This is the main beam of one arm in a scissor lift, with pin axes at 0, 1,050 and 2,100 mm along its centre line. The first pin sits in a separate welded shoe, whose flat joint face lies 68 mm from that pin at 30° to the centre line, on the side away from the lift's base or deck, which is only 80 mm from the pin; the other two pins turn or sit in round bosses 109.6 mm in diameter and 110 mm long, whose end faces must stand clear of the beam. Each end takes up to 24 kN square to the arm and the middle pin takes the sum, in a dry hall, and 120 beams are needed a year.

The end loads bend the beam most at its middle pin: 24 kN × 1.05 m = 25 kN m. Rectangular tube of 250 x 100 x 8 mm keeps about 297 cm³ there after the boss hole, so the stress is 85 MPa. S355 leaves room for the welds.

The 100 mm width lets the 110 mm bosses stand out 5 mm on each side. Their holes are 110 mm, an easy fit for welding.

Half the depth is 125 mm, but base or deck is only 80 mm from the first pin. A full-depth end would strike it, so the tube is sawn at a slant to meet the shoe. At the other end it runs 100 mm past the last pin, which leaves 45 mm of wall beyond the hole.

The model, in CadQuery:

```python
"""Arm."""

import math
import cadquery as cq

BOSS_HOLE = 110
ARM_L = 2100
ARM = dict(w=250, h=100, wall=8, r=12)
ARM_OVER = 100
MITRE = 60
MITRE_U = 136


def box_section(w, h, wall, r, start, end):
    """A length of rounded box section along x, about its middle."""
    stock = cq.Workplane("YZ", origin=(start, 0, 0))
    outer = stock.rect(w, h).extrude(end - start).edges("|X").fillet(r)
    inner = stock.rect(w - 2 * wall, h - 2 * wall).extrude(end - start).edges("|X").fillet(r - wall)
    return outer.cut(inner)


def arm_tube(end_hole):
    w, h = ARM["w"], ARM["h"]
    lean = w * math.tan(math.radians(MITRE))
    start = MITRE_U - lean

    # The mitred end reaches furthest toward -x on the +y side
    waste = (
        cq.Workplane("XY")
        .polyline([(start, w), (start, -w), (MITRE_U + lean, -w)])
        .close()
        .extrude(h, both=True)
    )
    tube = box_section(**ARM, start=start, end=ARM_L + ARM_OVER).cut(waste)

    top = cq.Workplane("XY", origin=(0, 0, h / 2))
    for d, x in ((BOSS_HOLE, ARM_L / 2), (end_hole, ARM_L)):
        tube = tube.cut(top.center(x, 0).circle(d / 2).extrude(-h))
    return tube


result = arm_tube(BOSS_HOLE)
```
